- The closing layer of a servo rotor's iron core. The core has two packs, each of 22 plain sheets and one of these; 40,000 a year.
- The plain sheets carry four pegs, 1 mm across and 0.25 high, at 6.3 mm from the axis, at 45, 135, 225 and 315 degrees from the key. The last pegs enter this part, but the next pack must not catch on it.
- Shaft: seat 9.03 mm over a straight knurl, for a press fit, with a keyway 3 mm wide whose floor is 3.5 mm from the axis.
- Ten arc magnets are bonded round the core, 36 degrees apart, each 31 degrees wide, with an inner radius of 8.1 mm. They need spacing.
- One pack is turned over on the shaft, and its magnets must then lie 3 degrees from the other's.
- Steady magnetic field, 4,500 rpm.

It has to continue the pack's outline exactly, so it comes from the same die and the same 0.5 mm M400-50A strip. The steady field causes little loss, and thicker strip means fewer strokes.

The one difference is at the four pegs. Here the punches go right through and leave 1 mm holes. They take the neighbour's pegs, but this sheet has none of its own to enter the next pack, so packs part as they leave the die. The holes sit midway in the ring, with about 1.3 mm of steel on each side.

The outside is 16.1 mm, which leaves 0.05 mm for the magnets' bond. Ten ribs, 0.5 wide and 0.4 high, stand in the 0.7 mm gaps between magnets.

The bore is 9 mm, 0.03 under the shaft's seat. A 2.98 mm key reaches in to 3.6 mm from the axis. The pattern of ribs is set 1.5 degrees off it, so turning a pack over shifts its magnets by 3.

CAD program (build123d, mm):

```python
"""Rotor end sheet."""

import math
from build123d import *

INTERLOCK_D = 1  # a hole right through, which takes the neighbouring sheet's peg
POLES = 10
ROW_SKEW = 3  # the key stands half of it off a pole, and the second pack is turned over
ROTOR_SHEET_T = 0.5  # its flux is steady, so it takes a thicker strip than the stator
CORE_D = 16.1
CORE_SEAT_D = 9
CORE_KEYWAY_FLOOR = 3.5  # from the axis
CORE_KEY_PLAY = 0.02
CORE_INTERLOCK_R = 6.3
RIB_W = 0.5
RIB_H = 0.4
KEY_W = 3  # the shaft's keyway, which this sheet's own key enters
STANDING = (Align.CENTER, Align.CENTER, Align.MIN)


def polar(radius, angle):
    return radius * math.cos(math.radians(angle)), radius * math.sin(math.radians(angle))


def around(circle, angles):
    return [polar(circle / 2, angle) for angle in angles]


def rotor_outline():
    """Ribs space the magnets; the key lies along x."""
    with BuildSketch() as outline:
        Circle(CORE_D / 2)
        with PolarLocations(CORE_D / 2, POLES, start_angle=180 / POLES - ROW_SKEW / 2):
            RectangleRounded(2 * RIB_H, RIB_W, 0.2)
        Circle(CORE_SEAT_D / 2, mode=Mode.SUBTRACT)
        with Locations((CORE_KEYWAY_FLOOR + 0.1, 0)):
            RectangleRounded(KEY_W, KEY_W - CORE_KEY_PLAY, ROTOR_SHEET_T / 2, align=(Align.MIN, Align.CENTER))
    return outline.sketch


def rotor_interlocks():
    return around(2 * CORE_INTERLOCK_R, range(45, 360, 90))


outline = rotor_outline()
interlocks = rotor_interlocks()
last = True
thickness = ROTOR_SHEET_T
peg_d = INTERLOCK_D

with BuildPart() as sheet:
    extrude(outline, amount=thickness, dir=(0, 0, 1))
    with Locations(*interlocks):
        Cylinder(peg_d / 2, thickness if last else thickness / 2, align=STANDING, mode=Mode.SUBTRACT)
        if not last:
            with Locations((0, 0, thickness)):
                Cylinder(peg_d / 2, thickness / 2, align=STANDING)

result = sheet.part
```
